Job: keep spray and wash water off a motor controller that sits on a drone's arm, under the propeller.

The seat is a flat 172 x 80 mm plate with a rubber gasket, squeezed to 0.8 mm. Call the gasket's top z = 0, with x outward along the arm. The gasket's rim is 5 mm wide at the ends and 11 mm along the sides. The plate has M3 threads at x = ±64, y = ±35.

Inside, cable lugs and screw heads reach z = 18, within y = ±25. Three 6 mm motor leads leave at the outer end, at y = -11, 0 and 11, z = 8.6. They pass through a rubber grommet, grooved for a 2 mm wall, about 34 mm wide and 13 high, that stands on the gasket.

The lid comes off whenever an arm is changed. Yearly need: 80,000.

Rubber seals only if the lid presses evenly, and the long sides have just two screws each, 128 mm apart. I choose A380, die cast with 2 mm walls. It stays stiff over that span and doesn't creep under the gasket's push.

The lid is stepped. The rim part is 15 mm high, and a crown rises to 22 mm over the middle. That leaves 20 mm inside, 2 mm above the lugs. The screws stand on the low step, outside the crown, so they can be short. Under each one a post of 8 mm at the step runs down to the gasket, so tightening doesn't bend the roof.

At the outer end an open notch, 34 mm wide at the bottom and 12.3 high, drops over the grommet. The leads stay connected while the lid goes on, and the lid squeezes the grommet against the gasket. The notch narrows upward and the walls lean 3 degrees, so the die needs no slide. The sides also have a recess each, and the outer end has six short ribs.

The model, in CadQuery:

```python
"""Controller lid. z from the gasket. The phase leads leave through a grommet at the outer end."""

import math
import cadquery as cq

DRAFT = 1
ESC_X = 86
ESC_Y = 40
LID_SCREWS = [(x, y) for x in (-64, 64) for y in (-35, 35)]
LID_H = 22
LID_STEP = 15
LID_RECESS = (-2, 55, 33, 6)
LID_RIBS = (22, 27, 32)


def tan(a):
    return math.tan(math.radians(a))


def drafted(x0, x1, y0, y1, z0, z1, r, draft=DRAFT):
    """A block with rounded corners that is full size at z0 and draws in toward z1."""
    return (
        cq.Workplane("XY", origin=((x0 + x1) / 2, (y0 + y1) / 2, z0))
        .sketch()
        .rect(x1 - x0, y1 - y0)
        .vertices()
        .fillet(r)
        .finalize()
        .extrude(z1 - z0, taper=draft)
    )


def cones(d0, d1, spots, z0, z1):
    """Round bosses or cored holes, d0 across at z0 and d1 across at z1."""
    cone = cq.Solid.makeCone(d0 / 2, d1 / 2, z1 - z0, cq.Vector(0, 0, z0))
    return cq.Workplane("XY").pushPoints(spots).eachpoint(lambda loc: cone.moved(loc), True)


CLEAR = {3: 3.4, 4: 4.5, 5: 5.5, 6: 6.6, 8: 9}


def lid_skin(inset=0):
    x0, x1, wall, floor = LID_RECESS
    x, y = ESC_X - inset, ESC_Y - inset
    base = drafted(-x, x, -y, y, 0, LID_STEP - inset, 6 - inset, 3)
    recess = drafted(x0 - inset, x1 + inset, wall - inset, ESC_Y + 9, floor - inset, LID_H, 2 + inset, -3)
    crown = drafted(-x + 14, x - 3, -y + 10, y - 10, LID_STEP - inset - 1, LID_H - inset, 5 - inset, 10)
    return base.cut(recess).cut(recess.mirror("XZ")).union(crown)


PHASE_NOTCH = [(17, -1), (16, 12.3), (-16, 12.3), (-17, -1)]

ribs = (
    cq.Workplane("XY")
    .pushPoints([(ESC_X - 0.25, s * y) for y in LID_RIBS for s in (1, -1)])
    .rect(3.5, 2)
    .extrude(LID_STEP - 2, taper=1.5)
)
bosses = cones(8 - 2 * (LID_STEP - 1) * tan(1.5), 8, LID_SCREWS, 0, LID_STEP - 1)
holes = cones(CLEAR[3], CLEAR[3] + 2 * (LID_STEP + 2) * tan(DRAFT), LID_SCREWS, -1, LID_STEP + 1)
notch = (
    cq.Workplane("YZ", origin=(ESC_X - 4, 0, 0))
    .polyline(PHASE_NOTCH)
    .close()
    .extrude(5)
    .edges("|X and >Z")
    .fillet(2)
)

lid = lid_skin().union(ribs).cut(lid_skin(2)).union(bosses).cut(holes).cut(notch)

result = lid
```
